Upper half of a small gripper's palm, carrying the servo and finger pivots. Datum: x from the centreline, y rearward from the pivot line, z up from the palm's underside.

- Lower half: meets it at z 13. Screws 2.5 × 8 go down at (22, 0) and (−30, 45.5), up at (−22, 0) and (30, 45.5). Its front wall reaches z 24.2.
- Servo: case 24.7 × 45.2, front at y 7.9, screw face at z 20.2, back free above. A hump 12.6 wide stands 1 below that face, y 29.5 to 51.1. Two 2 × 6 screws from below at x ±10.25, y 47. Torque 0.98 N m. Cuts out at 50 °C.
- Crank, on the servo's shaft at y 18: reaches 16.1 out from it, up to z 17.6.
- Steel pins 3 h6, centred on z 13: 24 long at x ±32.5, 16 long at ±44.2. Up to 220 N per end. Hubs 17.4 and 8.4 high turn on them.
- Levers swing out through both sides, y 12 to 26, up to z 18.
- Arm, at rear face y 53.5: 2.5 screws at x ±22, z 18.5; 2 mm dowels at x ±11, z 16, entering 2.

Dry, indoors. 200 a year.

This plate has to place the servo and four pins accurately to each other, and 200 a year suits filament printing in PLA. PLA softens from about 55 °C, so it relies on the servo's cut-out at 50 °C. The plate prints outer face down, on supports under the sloping front and rear and under the servo's seat, which spans the window. The seat is cleaned flat and the pin bores are finished afterwards in a jig.

The servo window is 25.1 mm wide. Five ribs close the 0.2 mm gap, so they hold the case and take its torque without a tight fit all round. The rear wall leaves 1.8 mm under the servo screws' heads, so 4.2 mm of each screw enters the case.

The pin bores are 2.98 mm, a press fit, and blind. The ceiling is at z 22, which leaves 0.3 mm over the tall hubs. Bosses come 4.6 mm lower at the ears to hold the shorter pins beside the low hubs. The side walls are open between y 9.7 and 27.7 for the levers.

The dowel holes stop at 2.2 mm, ahead of the servo screws' counterbores.

The part in build123d (millimetres):

```python
"""Top plate."""

import math
from build123d import *

FLOOR, MID, CEILING, TOP = 4.0, 13.0, 22.0, 32.6
PLAY = 0.2  # between printed faces that pass each other
LEAD_IN = 0.3
PIVOT_X = 32.5  # long pin, from the centreline
PIN_PITCH = 11.7  # long pin to short pin
EAR_X = PIVOT_X + PIN_PITCH
LONG_PIN = 24.0
SHORT_PIN = 16.0
HELD_BORE = 2.98
DRILL_POINT = 118.0
SHAFT_Y = 18.0
PILOT = 2.0
HEAD_ROOM = 5.2
PILOT_DEPTH = 6.0
CLOSE_HOLE = 2.6  # where the screw also locates the piece
PLATE_GRIP = 2.8  # the floor under a head
SERVO_Z = 20.2
SERVO_W = 24.7
SERVO_NOSE = 10.1
SERVO_R = 2.5
SERVO_HOLE_X = 10.25
OUTPUT_HOLE_Y = 29.0
SERVO_CLEARANCE = 2.3
SERVO_SCREW_GRIP = 1.8
GEAR_HUMP_W, GEAR_HUMP_H = 12.6, 1.0
EAR_R, REAR_Y, REAR_WALL_Y = 3.8, 53.5, 41.8
FLANK = [(45.0, 0.0, 0), (40.9, 42.7, 9), (26.0, REAR_Y, 7)]
EAR_NECK = (44.5, 5.1)
ROOM = [(43.7, 0.0, 0), (39.2, 46.6, 3), (30.5, 37.6, 3), (26.5, REAR_WALL_Y, 3)]
SIDE_WALL_Y, STUB_Y = 27.7, 9.7  # the lever's window lies between them
EAR_BOSS = [(41.2, -EAR_R, 0), (50, -EAR_R, 0), (50, STUB_Y, 0), (42.5, STUB_Y, 0), (42.8, 4.5, 2), (38.0, 1.8, 1)]
EAR_BOSS_H = 4.6
PLATE_BORES = [(side * x, mouth, pin / 2 - mouth + PLAY) for side in (1, -1)
               for x, mouth, pin in ((PIVOT_X, MID - FLOOR, LONG_PIN), (EAR_X, MID - FLOOR - EAR_BOSS_H, SHORT_PIN))]
POST = [(16.0, -4.0, 0), (24.3, -4.0, 0), (26.6, 0.0, 0.8), (24.5, 3.8, 0.8), (21.5, 3.8, 2), (16.0, 1.0, 0.8)]
FRONT_R, FRONT_Y, FRONT_WALL_T, FRONT_WALL_W, FRONT_WALL_TOP = 195.0, -2.4, 1.2, 34.6, 24.2
CROWN_R, CROWN_END_Y, CROWN_FALL = 6.6, 44.5, 13.0
BROW_Y, BROW_FALL, SHOULDER_R = 6.3, 10.0, 7.0
BROW_SLOPE = Plane(Pos(0, BROW_Y, TOP) * Rot(BROW_FALL, 0, 0))
WINDOW_RIB_W, WINDOW_RIB_TOP, WINDOW_RIB_Y = 2.0, 30.6, (13.0, 45.0)
RECESS_D = 34.0
TOP_RECESS = 3.0
SCREWS_DOWN = [(22.0, 0.0), (-30.0, 45.5)]  # front and rear; the other diagonal is driven from below
SCREWS_UP = [(-x, y) for x, y in SCREWS_DOWN]
MOUTH_X, MOUTH_FLARE, MOUTH_LEAN, MOUTH_EDGE = SCREWS_DOWN[0][0] - FRONT_WALL_W / 2, 42.0, 8.0, 1.1
ARM_SCREW_X, ARM_SCREW_Z, ARM_DOWEL_X, ARM_DOWEL_Z = 22.0, 18.5, 11.0, 16.0
ARM_PILOT_DEPTH = 8.0
ARM_DOWEL_D, ARM_DOWEL_DEPTH = 2.0, 2.2  # these holes end short of the servo screws' counterbores
ON_BASE = (Align.CENTER, Align.CENTER, Align.MIN)


def polar(length, angle):
    return Vector(length * math.cos(math.radians(angle)), length * math.sin(math.radians(angle)))


def outline(corners):
    """A polygon from corners (x, y) or (x, y, radius)."""
    points = [c[:2] for c in corners]
    if sum(a[0] * b[1] - b[0] * a[1] for a, b in zip(points, points[1:] + points[:1])) < 0:
        points.reverse()
    with BuildSketch() as sketch:
        Polygon(*points, align=None)
        for x, y, *radius in corners:
            if any(radius):
                fillet(sketch.vertices().sort_by_distance((x, y, 0))[0], radius[0])
    return sketch.sketch


def mirrored(corners):
    return [(-c[0], *c[1:]) for c in reversed(corners)]


def both(x, y):
    return [(x, y), (-x, y)]


def facing_down(z):
    """Holes from this plane go upward; x is kept and y is turned round."""
    return Plane((0, 0, z), x_dir=(1, 0, 0), z_dir=(0, 0, -1))


def from_below(z, *spots):
    return [facing_down(z).location * Pos(x, -y) for x, y in spots]


def from_above(z, *spots):
    return [Pos(x, y, z) for x, y in spots]


def from_behind(x, z):
    """A pair of holes in the palm's rear face."""
    return [Pos(side * x, REAR_Y, z) * Rot(-90, 0, 0) for side in (1, -1)]


def blind_bore(d, depth):
    """A hole from z = 0 downward, with a lead-in at its mouth and a drill's point at its end."""
    cone = d / 2 / math.tan(math.radians(DRILL_POINT / 2))
    with BuildPart() as bore:
        with BuildSketch(Plane.XZ):
            add(outline([(0, 0), (d / 2 + LEAD_IN, 0), (d / 2, -LEAD_IN), (d / 2, -depth), (0, -depth - cone)]))
        revolve(axis=Axis.Z)
    return bore.part


def ahead_of_front(setback):
    """All that lies ahead of the palm's hollow front, set back from its outer face."""
    with BuildSketch() as sketch:
        with Locations((0, FRONT_Y - FRONT_R)):
            Circle(FRONT_R + setback)
    return sketch.sketch


def brow_plan():
    """The palm's front edge with its two ears."""
    ear = polar(EAR_R, 45)
    half = [(EAR_X, -EAR_R), (EAR_X + ear.X, ear.Y), (EAR_X + ear.X + ear.Y - BROW_Y, BROW_Y)]
    with BuildSketch() as sketch:
        add(outline(half + mirrored(half)))
        with Locations(*both(EAR_X, 0)):
            Circle(EAR_R)
        add(ahead_of_front(0), mode=Mode.SUBTRACT)
        fillet(sketch.vertices().filter_by(lambda v: abs(v.X) < PIVOT_X), 40)
    return sketch.sketch


def palm_plan():
    with BuildSketch() as sketch:
        add(brow_plan())
        add(outline(FLANK + mirrored(FLANK)))
        fillet([sketch.vertices().sort_by_distance((x, y, 0))[0] for x, y in both(*EAR_NECK)], 2)
    return sketch.sketch


def wall_plan():
    """Rear wall, side walls and posts: what reaches the parting plane in both plates."""
    with BuildSketch() as sketch:
        add(palm_plan())
        add(outline(ROOM + mirrored(ROOM)), mode=Mode.SUBTRACT)
        with Locations((0, SIDE_WALL_Y)):
            Rectangle(4 * EAR_X, REAR_Y, align=(Align.CENTER, Align.MAX), mode=Mode.SUBTRACT)
        add([outline(POST), outline(mirrored(POST))])
        add(ahead_of_front(FRONT_WALL_T + PLAY), mode=Mode.SUBTRACT)
    return sketch.sketch


def ear_boss_plan():
    with BuildSketch() as sketch:
        add([outline(EAR_BOSS), outline(mirrored(EAR_BOSS))])
        add(palm_plan(), mode=Mode.INTERSECT)
    return sketch.sketch


def mouth_plan(x, y):
    """The scoop round the head of the front screw at (x, y)."""
    outer, inner = polar(HEAD_ROOM / 2, 180 + MOUTH_LEAN), polar(HEAD_ROOM / 2, MOUTH_FLARE)
    lip = outer + polar(HEAD_ROOM, 270 + MOUTH_LEAN)
    corners = [(outer.X, outer.Y), (lip.X, lip.Y), (MOUTH_X, lip.Y),
               (MOUTH_X, inner.Y - (MOUTH_X - inner.X) / math.tan(math.radians(MOUTH_FLARE)), 2), (inner.X, inner.Y)]
    with BuildSketch() as sketch:
        Circle(HEAD_ROOM / 2)
        add(outline(mirrored(corners) if x > 0 else corners))
    return Pos(x, y) * sketch.sketch


def brow():
    """The top plate's front edge: its round runs over both shoulders and down the ears."""
    fall = math.radians(BROW_FALL)
    round_z = TOP - BROW_Y * math.tan(fall) - EAR_R / math.cos(fall)
    shoulder = Vector(EAR_X + EAR_R - SHOULDER_R, 0, round_z + EAR_R - SHOULDER_R)
    with BuildPart() as edge:
        with BuildSketch(Plane.XY.offset(CEILING)):
            add(brow_plan())
            with Locations((0, FRONT_Y + EAR_R + 2 * PLAY)):
                Rectangle(2 * shoulder.X, REAR_Y, align=(Align.CENTER, Align.MAX), mode=Mode.INTERSECT)
        extrude(amount=TOP - CEILING)
        split(bisect_by=BROW_SLOPE, keep=Keep.BOTTOM)
        fillet(edge.faces().sort_by(Axis.Z)[-1].edges().filter_by(lambda e: e.center().Y < FRONT_Y / 2), EAR_R)
        with BuildSketch(Plane.XY.offset(shoulder.Z)):
            add(palm_plan())
            with Locations((shoulder.X, BROW_Y)):
                Rectangle(REAR_Y, REAR_Y, align=(Align.MIN, Align.MAX), mode=Mode.INTERSECT)
        end = revolve(axis=Axis(shoulder, (0, -1, 0)), revolution_arc=90, mode=Mode.PRIVATE)
        add([end, mirror(end, Plane.YZ, mode=Mode.PRIVATE)])
        extrude(Pos(0, 0, CEILING) * palm_plan(), amount=shoulder.Z - CEILING)
    return edge.part


window_w, window_y = SERVO_W + 2 * PLAY, SHAFT_Y - SERVO_NOSE - PLAY
rib = outline([(-PLAY, CEILING), (PLAY, CEILING), (PLAY, WINDOW_RIB_TOP - 1), (-PLAY, WINDOW_RIB_TOP)])
scoop = mouth_plan(*SCREWS_DOWN[0])
with BuildPart() as plate:
    # crown, which falls toward the front and the rear
    with BuildSketch(Plane.XY.offset(CEILING)):
        add(outline(FLANK + mirrored(FLANK)))
    extrude(amount=TOP - CEILING)
    fillet(plate.edges().group_by(Axis.Z)[-1].sort_by(Axis.Y)[1:], CROWN_R)
    split(bisect_by=BROW_SLOPE, keep=Keep.BOTTOM)
    split(bisect_by=Plane(Pos(0, CROWN_END_Y, TOP) * Rot(-CROWN_FALL, 0, 0)), keep=Keep.BOTTOM)
    extrude(ahead_of_front(EAR_R), amount=TOP, mode=Mode.SUBTRACT)
    add(brow())
    # scoop for the front screw, blended into the brow
    extrude(scoop, amount=TOP, mode=Mode.SUBTRACT)
    fillet(plate.edges(Select.NEW).filter_by(lambda e: e.center().Z > FRONT_WALL_TOP), MOUTH_EDGE)
    # rebate for the bottom plate's front wall
    with BuildSketch(Plane.XY.offset(CEILING)):
        add(ahead_of_front(FRONT_WALL_T + PLAY))
    extrude(amount=FRONT_WALL_TOP + PLAY - CEILING, mode=Mode.SUBTRACT)
    # walls, posts and ear bosses
    extrude(Pos(0, 0, MID) * wall_plan(), amount=CEILING - MID)
    extrude(Pos(0, 0, CEILING - EAR_BOSS_H) * ear_boss_plan(), amount=EAR_BOSS_H)
    # servo window with its ribs, round recess above the crank, and the servo's seat on the rear wall, relieved for its hump
    with BuildSketch(Plane.XY.offset(SERVO_Z)):
        with Locations((0, window_y)):
            RectangleRounded(window_w, REAR_Y, SERVO_R, align=(Align.CENTER, Align.MIN))
    extrude(amount=TOP, mode=Mode.SUBTRACT)
    for x, y, turn in [(0, window_y, 90), *[(side * window_w / 2, y, 90 + side * 90) for y in WINDOW_RIB_Y for side in (1, -1)]]:
        extrude(Pos(x, y) * Rot(0, 0, turn) * (Plane.XZ * rib), amount=WINDOW_RIB_W / 2, both=True)
    with Locations((0, SHAFT_Y, CEILING)):
        Cylinder(RECESS_D / 2, TOP_RECESS, align=ON_BASE, mode=Mode.SUBTRACT)
    with Locations((0, REAR_Y, SERVO_Z)):
        Box(GEAR_HUMP_W + 2 * PLAY, REAR_Y / 2, GEAR_HUMP_H + PLAY, align=(Align.CENTER, Align.MAX, Align.MAX), mode=Mode.SUBTRACT)
    with Locations(*from_below(MID, *both(SERVO_HOLE_X, SHAFT_Y + OUTPUT_HOLE_Y))):
        CounterBoreHole(SERVO_CLEARANCE / 2, HEAD_ROOM / 2, SERVO_Z - SERVO_SCREW_GRIP - MID, SERVO_Z - MID)
    # blind bores, in which the palm's four pins are pressed
    for x, mouth, depth in PLATE_BORES:
        with Locations(*from_below(MID + mouth, (x, 0))):
            add(blind_bore(HELD_BORE, depth), mode=Mode.SUBTRACT)
    # two screws go down from this plate, two come up into it
    extrude(Pos(0, 0, MID + PLATE_GRIP) * scoop, amount=CEILING - MID - PLATE_GRIP, mode=Mode.SUBTRACT)
    with Locations(*from_above(TOP, SCREWS_DOWN[1])):
        Hole(HEAD_ROOM / 2, TOP - MID - PLATE_GRIP)
    with Locations(*from_below(MID, *SCREWS_DOWN)):
        Hole(CLOSE_HOLE / 2, PLATE_GRIP)
    with Locations(*from_below(MID, *SCREWS_UP)):
        add(blind_bore(PILOT, PILOT_DEPTH), mode=Mode.SUBTRACT)
    # arm interface
    with Locations(*from_behind(ARM_SCREW_X, ARM_SCREW_Z)):
        add(blind_bore(PILOT, ARM_PILOT_DEPTH), mode=Mode.SUBTRACT)
    with Locations(*from_behind(ARM_DOWEL_X, ARM_DOWEL_Z)):
        add(blind_bore(ARM_DOWEL_D, ARM_DOWEL_DEPTH), mode=Mode.SUBTRACT)

result = plate.part
```
